- Holds a conveyor wheel's hub down against a shoulder on its shaft, and hides the shaft's end. It is the first thing a visitor sees on the wheel.
- Hub: flat top face Ø104. In it are a Ø20 bore with an open keyway that reaches 12.8 from the axis, and four flush screw heads of Ø11.2 on Ø86, which must stay accessible.
- Shaft: ends 0.5 below the hub's face, with an M6 thread 12 deep in its centre.
- Turns at 12 rpm with the wheel. The key carries the torque.
- Load: someone lifts the wheel by its rim, 100 N along the axis.
- Nothing may catch a sleeve.
- 120 a year, for a dry classroom.

The cap must bridge the bore and keyway and stay inside the four screw heads, whose inner edges are 43 − 5.6 = 37.4 from the axis. A disc of Ø66 covers the keyway widely and leaves 4.4 mm to the heads, so the hub's screws come out with the cap in place.

One countersunk M6 in the centre leaves the top flush. The head takes 3.4 mm of depth, so I make the cap 8 thick and keep 4.6 under it. An M6 × 16 then reaches 7.5 mm into the shaft. As the shaft stops 0.5 short, the cap presses on the hub and not on the shaft's end.

I turn it from 6061 bar, with a 1 mm chamfer round the top edge for sleeves and fingers, and anodise it for looks. 100 N is nothing to an M6 screw.

The model, in build123d:

```python
"""Wheel cap."""

from collections import namedtuple
from functools import cache
from build123d import *

CLEARANCE = {2.5: 2.9, 3: 3.4, 4: 4.5, 5: 5.5, 6: 6.6, 8: 9}
SUNK = 2.24  # ISO 10642 head, in diameters
Hole = namedtuple("Hole", "kind place size depth above through pitch")
HOLES = []  # the hole table: each hole feature enters itself as its piece is built
CUT = Mode.SUBTRACT
MIDDLE = ((0, 0),)


def on(side, at, points=MIDDLE, frame=Location()):
    """Places on the face that looks toward side ("+Y") and lies at that coordinate. points: the other two coordinates."""
    k = "XYZ".index(side[1])
    normal = [(i == k) * (1 if side[0] == "+" else -1) for i in range(3)]
    return [frame * Plane((*p[:k], at, *p[k:]), (0, 1, 0) if k == 0 else (1, 0, 0), normal).location for p in points]


def outline(points, radius=0):
    with BuildSketch() as sketch:
        Polygon(*points, align=None)
        if radius:
            fillet(sketch.vertices(), radius)
    return sketch.sketch


def turned(profile, mode=Mode.ADD):
    """Revolves (radius, z) corners about Z."""
    revolve(Plane.XZ * outline(profile), Axis.Z, mode=mode)


@cache
def cutter(*profile):
    with BuildPart() as tool:
        turned([(0, profile[0][1]), *profile, (0, profile[-1][1])])
    return tool.part


def holes(places, *profile):
    """Cuts a round form, given as (radius, z) from its mouth down, at each place."""
    add([place * cutter(*profile) for place in places], mode=CUT)


def noted(kind, places, size, depth, above=0, through=True, pitch=0):
    HOLES.extend(Hole(kind, place, size, depth, above, through, pitch) for place in places)


def countersunk(places, size, depth, through=True):
    rim, hole = SUNK * size / 2, CLEARANCE[size] / 2
    holes(places, (rim, 0), (hole, hole - rim), (hole, -depth))
    noted("countersunk", places, size, depth, through=through)


with BuildPart() as part:
    turned([(0, 0), (33, 0), (33, 7), (32, 8), (0, 8)])
    countersunk(on("+Z", 8), 6, 8)

result = part.part
```
